At the free end of a robot vacuum's brush roller, a ball bearing of 3 × 7 × 3 mm must be held so that the user can lift roller and bearing out together. From the roller's axis, the housing offers a slot open at the bottom, 14.8 mm wide at its mouth and 14.3 at its top, which lies 7.1 above; a removable guard closes it 15 below, and a post on that guard stands 5.5 mm outward from the bearing's inner face. The roller's 3 mm pin ends 0.5 mm beyond the bearing. Up to 10 N acts sideways, hair and grit are everywhere, and 100,000 are needed a year.

At 10 N the bearing presses with only 10 / (7 × 3) = 0.5 MPa, so strength decides nothing. What matters is that the holder finds its place by hand and does not turn. A rectangular block does this: 14.2 mm wide, from 7 mm above the axis to 14.95 below, it fills the slot with 0.3 mm at each side of the mouth and just under 0.1 mm at the top. The guard then holds it up.

Acetal slides easily in the slot even when gritty. The block is 5.2 mm thick, which leaves 0.3 mm to the guard's post.

The bearing is pressed into a 6.94 mm bore, 3 mm deep. A 5 mm relief behind it frees the inner ring and the pin's end. The outer wall stays closed, so no hair reaches the bearing from outside. A pocket in the lower half removes a thick lump that would sink.

The model, in CadQuery:

```python
"""Bearing cap. The origin lies on the roller's axis, at the bearing's inner face; y points up and z outward. ROLLER_Z and Z_GUARD are heights above the floor."""

import cadquery as cq

DRAFT = 0.6
LEAD_IN = 0.3
ROLLER_Z = 20
Z_GUARD = (2.5, 5)


def rect(x0, x1, y0, y1, r):
    return (
        cq.Sketch()
        .push([((x0 + x1) / 2, (y0 + y1) / 2)])
        .rect(x1 - x0, y1 - y0)
        .reset()
        .vertices()
        .fillet(r)
    )


def make_bearing_cap():
    outline = rect(-7.1, 7.1, Z_GUARD[1] + 0.05 - ROLLER_Z, 7, 2)
    cap = cq.Workplane("XY").placeSketch(outline).extrude(5.2, taper=DRAFT)

    pocket = cq.Workplane("XY").placeSketch(rect(-5.4, 5.4, -13.2, -5.6, 1)).extrude(3)

    # Round hole along z, with a lead-in at its mouth.
    r = 6.94 / 2
    bore = (
        cq.Workplane("XZ")
        .polyline([(0, 0), (r + LEAD_IN, 0), (r, LEAD_IN), (r, 3), (0, 3)])
        .close()
        .revolve(360, (0, 0, 0), (0, 1, 0))
    )

    recess = cq.Workplane("XY", origin=(0, 0, 3)).circle(5 / 2).extrude(1.2)

    return cap.cut(pocket).cut(bore).cut(recess)


result = make_bearing_cap()
```
